The body is the frame of a wooden pull-along frog and joins its head, rear wheels and hind legs; 50,000 are needed a year. Measured behind the front axle and above the floor, it carries a 5 mm steel hinge pin at (35, 74.5), a fixed 14 mm hip bar at (62, 82) and a turning 6 mm axle at (85, 29). It sits on the lower jaw, whose top is at height 67 and whose tail ends at 68, with a 5.5 mm bevel at 45° along its top end edge; two 3 mm screws come up through the jaw at 46, 5.5 mm either side of the mid-plane, and reach 15 mm into the body. The upper jaw's ears stand 25 mm apart astride the hinge, and the jaw's edge between them is at 26.5. Wheels start 26 mm and thighs 29 mm from the mid-plane, and a finger (12 mm) must pass inside them. A child lifting the mouth pulls the pin up with 660 N; one leaning on the back adds 135 N.

All the neighbours lie in one side view, so the body can be a flat board with one routed profile and cross holes. At 24 mm thick it runs between the ears with 0.5 mm each side, and leaves 14 mm to the wheels and 17 mm to the thighs.

The pin's 660 N bears on 5 × 24 mm, which is 5.5 MPa across the grain. Softwood would crush; beech takes about 9 MPa. The grain runs from nose to rump, so the pull doesn't snap the nose off at short grain.

The nose is 15 mm high and leaves 5 mm of wood round the pin. Behind it a step drops past the jaw's tail, with a 5.5 mm radius in its corner for the cutter. The holes follow their jobs: 4.9 mm to grip the pin, 14.05 for the glued bar, 6.5 for the running axle, and 2.2 mm pilots 16 deep for the screws. The outer edges are rounded to 3 mm, since a child leans on them.

The part in OpenSCAD (millimetres):

```openscad
// Body.

$fn = 96;
eps = 0.01;

PLAY = 0.5; // running play in wood, on a diameter or beside a washer
TIGHT = 0.1; // a hole in wood is this much under the knurled steel that is pressed into it
GLUE_GAP = 0.05; // and this much over what is glued into it
SIDES = [1, -1]; // the frog's left and right
REAR_WHEEL_D = 56;
RING_PROUD = 1;
REAR_AXLE = [85, REAR_WHEEL_D / 2 + RING_PROUD];
LOWER_JAW_T = 15;
LOWER_JAW_Z = 52; // underside
SEAT_Z = LOWER_JAW_Z + LOWER_JAW_T;
BODY_T = 24; // slim, so that a finger passes between it and the wheels and thighs
NOSE_R = 7.5; // the body's round nose carries the hinge
HINGE = [35, SEAT_Z + NOSE_R];
TAIL_END = 68;
REBATE_R = 5.5;
SCREW_L = 30;
PILOT_D = 2.2;
BODY_PILOT_DEPTH = SCREW_L - LOWER_JAW_T + 1;
BODY_SCREWS = [for (side = SIDES) [side * 5.5, 46]];
BODY_EDGE = 3;
HIP = [62, 82];
BODY = [
    [HINGE[0] - NOSE_R, SEAT_Z, 7],
    [TAIL_END, SEAT_Z, REBATE_R],
    [TAIL_END, 15, 15],
    [95, 15, 16],
    [118, 76, 40],
    [53, 101, 14],
    [41, SEAT_Z + 2 * NOSE_R, 6],
    [HINGE[0] - NOSE_R, SEAT_Z + 2 * NOSE_R, 7]
];
HIP_BAR_D = 14;
SHAFT_D = 6; // rear axle
PIN_D = 5; // hinge of the jaw

function xy(corner) = [corner[0], corner[1]];
function unit(v) = v / norm(v);

// The arc that rounds corner p between directions u and v, moved inwards by inset.
function corner_arc(p, r, u, v, inset) =
    let (
        turn = atan2(cross(u, v), u * v),
        s = sign(turn),
        centre = p - u * r * tan(abs(turn) / 2) + s * r * [-u[1], u[0]],
        start = atan2(-u[0], u[1]),
        steps = ceil(abs(turn) / 360 * max($fn, 4 * r))
    )
    [for (i = [0:steps])
        let (a = start + turn * i / steps)
        centre + (s * r - inset) * [cos(a), sin(a)]];

// An outline from its corners (counterclockwise), each rounded to its radius.
function outline(corners, inset = 0) =
    let (n = len(corners))
    [for (i = [0:n - 1])
        let (
            p = xy(corners[i]),
            u = unit(p - xy(corners[(i + n - 1) % n])),
            v = unit(xy(corners[(i + 1) % n]) - p)
        )
        each corner_arc(p, corners[i][2], u, v, inset)];

// A plate, centred on z = 0, with its top and bottom edges rounded to radius edge.
module rounded_plate(corners, thickness, edge) {
    step = 7.5;
    levels = concat( // height and inset
        [for (a = [0:step:90]) [-thickness / 2 + edge * (1 - cos(a)), edge * (1 - sin(a))]],
        [for (a = [90:-step:0]) [thickness / 2 - edge * (1 - cos(a)), edge * (1 - sin(a))]]
    );
    n = len(outline(corners));
    last = len(levels) - 1;

    polyhedron(
        points = [for (level = levels)
            each [for (p = outline(corners, level[1])) [p[0], p[1], level[0]]]],
        faces = concat(
            [[for (i = [0:n - 1]) i]],
            [for (k = [0:last - 1], i = [0:n - 1])
                let (j = (i + 1) % n, low = k * n, high = low + n)
                each [[low + i, high + i, high + j], [low + i, high + j, low + j]]],
            [[for (i = [n - 1:-1:0]) last * n + i]]
        ),
        convexity = 6
    );
}

module through_hole(position, d) {
    translate(position)
        cylinder(d = d, h = BODY_T + 2 * eps, center = true);
}

module body() {
    difference() {
        rounded_plate(BODY, BODY_T, BODY_EDGE);

        through_hole(REAR_AXLE, SHAFT_D + PLAY);
        through_hole(HIP, HIP_BAR_D + GLUE_GAP);
        through_hole(HINGE, PIN_D - TIGHT);

        for (screw = BODY_SCREWS)
            translate([screw[1], SEAT_Z - eps, screw[0]])
                rotate([-90, 0, 0])
                    cylinder(d = PILOT_D, h = BODY_PILOT_DEPTH + eps);
    }
}

body();
```
